Torque enters this piece from a chain wheel inside a robot's sealed body and leaves through a track sprocket outside. Distances are in mm from the robot's middle. The chain wheel, 15 bore, has its teeth at 130 and a hub back to 117.4. A bearing of 15 bore lies at 140 to 149 and must hold the piece endwise; a lip seal for 15 mm runs at 167 to 174. The sprocket, 15 bore, fills 183 to 247, and a bearing of 12 bore lies at 260 to 266. Both wheels are keyed, 5 mm wide. At a peak of 15 N m the chain pulls with 592 N and the belt with 910 N. Water and grit reach everything beyond the seal. Make 40 a year.

The sprocket sits between the bearings, 70.5 mm from one and 48 from the other, so 910 N bends the shaft with 26 N m. The keyway leaves a 12 mm circle there. Bending of 153 MPa and torsion of 44 combine to about 170, against a yield near 240 for 303 stainless. The chain's pull bends the other way and is left out.

A 19 mm collar at 149 and a retaining ring at 140 hold the inner bearing, and so the whole shaft, endwise. Rings at both ends of the sprocket fix that.

The shaft is turned from both ends and its keyways are milled. Plain lengths are 14.98 mm, so wheels slide on. The seats of inner bearing and seal are ground to 15.01. The outer journal is 12.01 with a shoulder and a ring groove, and a slightly thinner tip leads its bearing on.

The part in CadQuery (millimetres):

```python
"""Drive shaft. z is the distance from the robot's middle."""

import cadquery as cq

TRACK_X = 215
WHEEL_W = 64
BEARINGS = {"6000": (10, 15.1, 26, 8), "6002": (15, 20.4, 32, 9), "6805": (25, 28.8, 37, 7), "6901": (12, 15.8, 24, 6)}  # bore, inner ring, outside, width
PRESS = 0.01
FRAME_GAP = 80
PLATE_T = 5
SHAFT_D, SHAFT_X, SHAFT_COLLAR = 15, (115, 269), 19
HOUSING_X = (136, 174)
SHAFT_BEARING_X = 140
SHAFT_COLLAR_L = 8
OUTRIGGER = BEARINGS["6901"]
JOURNAL_D = OUTRIGGER[0] + PRESS
SHAFT_KEYS = [(117.5, 14), (202.5, 25)]  # start and length


def turn(section):
    """Revolves the half section (diameter, z) about z."""
    return cq.Workplane("XZ").polyline([(d / 2, z) for d, z in section]).close().revolve(360, (0, 0), (0, 1))


KEY_W = 5
KEY_SUNK = 3
OUTRIGGER_X = TRACK_X + FRAME_GAP / 2 + PLATE_T
JOURNAL_X, JOURNAL_GROOVE, TIP_D = (OUTRIGGER_X, OUTRIGGER_X + OUTRIGGER[3]), 11.5, 11.9  # DIN 471; the tip leads the bearing on
CLIP_X, CLIP_GROOVE = (TRACK_X - WHEEL_W / 2 - 1.1, TRACK_X + WHEEL_W / 2), (14.3, 1.1)  # DIN 471
SHAFT_BEARING = BEARINGS["6002"]
COLLAR_X = (SHAFT_BEARING_X + SHAFT_BEARING[3], SHAFT_BEARING_X + SHAFT_BEARING[3] + SHAFT_COLLAR_L)
SHAFT_FIT, SHAFT_SEAT = 0.02, SHAFT_D + PRESS  # sprockets slide on, the 6002 bearing is pressed on
SEAT_X, INNER_CLIP_X = (SHAFT_BEARING_X, HOUSING_X[1] + 2), SHAFT_BEARING_X - CLIP_GROOVE[1]


def key_seat(start, shaft=SHAFT_D, sunk=KEY_SUNK):
    """Where a key lies on a shaft along z, on its +x side."""
    return cq.Plane(origin=(shaft / 2 - sunk, 0, start), xDir=(0, 0, 1), normal=(1, 0, 0))


(a, b), d = SHAFT_X, SHAFT_D - SHAFT_FIT
(shoulder_x, clip_x), tip_x = JOURNAL_X, JOURNAL_X[1] + CLIP_GROOVE[1]
journal = [(d, shoulder_x - 0.4), (d - 0.8, shoulder_x), (JOURNAL_D, shoulder_x), (JOURNAL_D, clip_x), (JOURNAL_GROOVE, clip_x), (JOURNAL_GROOVE, tip_x), (TIP_D, tip_x), (TIP_D, b - 0.5), (TIP_D - 1, b)]
grooves = [p for x in CLIP_X for p in ((d, x), (CLIP_GROOVE[0], x), (CLIP_GROOVE[0], x + CLIP_GROOVE[1]), (d, x + CLIP_GROOVE[1]))]
shaft = turn([(0, a), (d - 2, a), (d, a + 1), (d, INNER_CLIP_X), (CLIP_GROOVE[0], INNER_CLIP_X), (CLIP_GROOVE[0], SEAT_X[0]), (SHAFT_SEAT, SEAT_X[0]), (SHAFT_SEAT, COLLAR_X[0]),
              (SHAFT_COLLAR, COLLAR_X[0]), (SHAFT_COLLAR, COLLAR_X[1]), (SHAFT_SEAT, COLLAR_X[1]), (SHAFT_SEAT, SEAT_X[1]), (d, SEAT_X[1] + 1), *grooves, *journal, (0, b)])
for start, length in SHAFT_KEYS:
    key = cq.Workplane(key_seat(start)).box(length, KEY_W, 6, centered=(False, True, False)).edges("|X").fillet(KEY_W / 2 - 0.01)
    shaft = shaft.cut(key)

result = shaft
```
